Behind a robot's payload, a platform carries an equipment box and a camera mast. Two posts hold it up, and this is one of them.

The post stands on the robot's roof and ends under the platform, 248 mm higher. At each end two M12 × 35 screws come in along the post, 45 mm apart in the driving direction. At the bottom they first pass 9 mm of sheet and plate, at the top 10 mm.

Platform, box and mast weigh about 40 kg together, with their centre some 100 mm behind the posts. Count on vertical shocks of 3 g over rubble. Users will want to fix cables and small brackets to the post later. It stands in the open, in rain and mud. Ten a year.

Slotted aluminium profile does most of this job as it comes. The 45 × 90 mm size has two cores exactly 45 mm apart, which match the screws, and its slots take brackets anywhere along the post without drilling.

I set the 90 mm side in the driving direction, since the load hangs behind the posts. At 3 g the moment is 40 × 9.81 × 3 × 0.1 = 118 N m, or 59 N m a post. The screw pair takes that as 59 / 0.045 = 1.3 kN of pull in one M12, which is light.

The piece is sawn square to 248 mm, and both cores are tapped M12, 30 mm deep, at each end. The screws enter by 26 and 25 mm, about twice their diameter, as aluminium threads like. The profile is anodised with the threads masked. No welding is needed, so both posts keep their length and stand level.

CAD program (build123d, mm):

```python
"""Stand post. Slotted profile 45 x 90, slot 10; both cores are tapped at each end."""

from build123d import *

CORE = {3: 2.5, 4: 3.3, 5: 4.2, 6: 5.0, 8: 6.8, 10: 8.5, 12: 10.2}
BODY_TOP = 515
PROFILE = (45, 90)
POST_TAP = 30
PLATFORM_Z = 763
DOWN = (0, 0, -1)
LEFT = (-1, 0, 0)
UNDER = (Align.CENTER, Align.CENTER, Align.MAX)
SIDES = (1, -1)
SOLE = Plane((0, 0, 0), LEFT, DOWN)


def level(z):
    return Plane.XY.offset(z)


def column(h, at=(0, 0)):
    return [(at[0], at[1] + s * h / 2) for s in SIDES]


def mirrored(points):
    """A closed outline from its +x half."""
    return [*points, *[(-x, y) for x, y in reversed(points)]]


def holes(plane, points, d, depth):
    with Locations(plane), Locations(*points):
        Cylinder(d / 2, depth, align=UNDER, mode=Mode.SUBTRACT)


w, l = PROFILE
slot = mirrored([(5, 1), (5, -5), (10, -5), (10, -8), (5, -13)])
mouths = [Pos(0, s * l / 2) * Rot(0, 0, 90 - 90 * s) for s in SIDES] + [Pos(s * w / 2, j * w / 2) * Rot(0, 0, -90 * s) for s in SIDES for j in SIDES]
with BuildPart() as post:
    with BuildSketch():
        Rectangle(w, l)
        Rectangle(w - 10, 16, mode=Mode.SUBTRACT)
        with Locations(*mouths):
            Polygon(*slot[::-1], align=None, mode=Mode.SUBTRACT)
        with Locations(*column(w)):
            Circle(CORE[12] / 2, mode=Mode.SUBTRACT)
    extrude(amount=PLATFORM_Z - BODY_TOP)
    for face in (level(PLATFORM_Z - BODY_TOP), SOLE):
        holes(face, column(w), 12, POST_TAP)

result = post.part
```
